The lowest ring of a pipette's volume counter shows the thousands figure through a window, and each carry must turn it by 36° to the next figure. It runs on a fixed tube, 10.90 mm across at z = 0 and tapering 0.5° a side, rests there on a plate, and supports the next ring at z = 5.3; beside it a pinion with eight teeth of 0.75 mm module, 7.5 mm across the tips, stands 10.5 mm from the axis with its teeth starting at z = 4.45. The pinion makes a quarter turn at each carry and pushes with at most 50 N mm / 7.5 mm = 6.7 N if the ring sticks, a boss below it limits the ring's radius to 8.3 mm, and the 30,000 rings a year are autoclaved at 121 °C.

A quarter turn of the pinion is two teeth, and two teeth must make 36°, so the ring has 20. At 0.75 mm module its pitch radius is 7.5 mm, which with the pinion's 3 mm fills the 10.5 mm between the axes.

The figures need a smooth face, and the pinion needs room. The lower 4.2 mm is therefore a plain drum, 16 mm across, that ends 0.25 mm below the pinion's teeth; the ring's own teeth stand on top, 1.1 mm high, and mesh over 0.85 mm. Their roots lie at 6.5 mm radius, 0.25 mm clear of the pinion's tips. The bore follows the tube's taper with 0.08 mm all round, so the ring turns freely without tilting much.

It is injection moulded in PPSU, which stands repeated steam, and the figures are printed on afterwards. The drum narrows upward by 0.5° to leave the mould; the teeth are short enough to need no draft.

CAD program (CadQuery, mm):

```python
"""Thousands ring."""

from math import acos, cos, pi, radians, sin, tan
import cadquery as cq

draft = 0.5
lean = tan(radians(draft))
ring_r = 8
layer = 1.1
ring_pitch = 5.2
thousands_z = 208.3
tens_z = 219.9
tube_r = 5.45
ring_play = 0.08
module, wheel_teeth, pinion_teeth, wheel_tip, pinion_tip, shift, backlash = 0.75, 20, 8, 7.95, 3.75, 0.1, 0.08
axle_r = module * (wheel_teeth + pinion_teeth) / 2
axle_angle = 118
hundreds_z = tens_z - ring_pitch

pressure = radians(20)
root_r = axle_r - pinion_tip - 0.25
pitch_r = module * wheel_teeth / 2
base_r = pitch_r * cos(pressure)
mid_r = (base_r + wheel_tip) / 2


def point(r, side):
    """Point at radius r on one flank of an involute tooth along +x."""
    roll = acos(min(1, base_r / r))
    half = (pi / 2 - 2 * shift * tan(pressure) - backlash / module) / wheel_teeth + tan(pressure) - pressure - tan(roll) + roll
    return r * cos(half), side * r * sin(half)


def tube_at(z):
    """Outer radius of the tube on which the digit rings run."""
    return tube_r - (z - thousands_z) * lean


height = hundreds_z - 2 * layer - thousands_z
ring = (
    cq.Workplane("XZ")
    .polyline([
        (tube_r + ring_play, 0),
        (ring_r, 0),
        (ring_r - height * lean, height),
        (root_r, height),
        (root_r, height + layer),
        (tube_at(hundreds_z - layer) + ring_play, height + layer),
    ])
    .close()
    .revolve(360, (0, 0, 0), (0, 1, 0))
)

tooth = (
    cq.Workplane("XY", origin=(0, 0, height))
    .moveTo(*point(root_r - 0.2, -1))
    .lineTo(*point(base_r, -1))
    .threePointArc(point(mid_r, -1), point(wheel_tip, -1))
    .lineTo(*point(wheel_tip, 1))
    .threePointArc(point(mid_r, 1), point(base_r, 1))
    .lineTo(*point(root_r - 0.2, 1))
    .close()
    .extrude(layer)
)
for i in range(wheel_teeth):
    ring = ring.union(tooth.rotate((0, 0, 0), (0, 0, 1), axle_angle + 9 + i * 360 / wheel_teeth))

result = ring
```
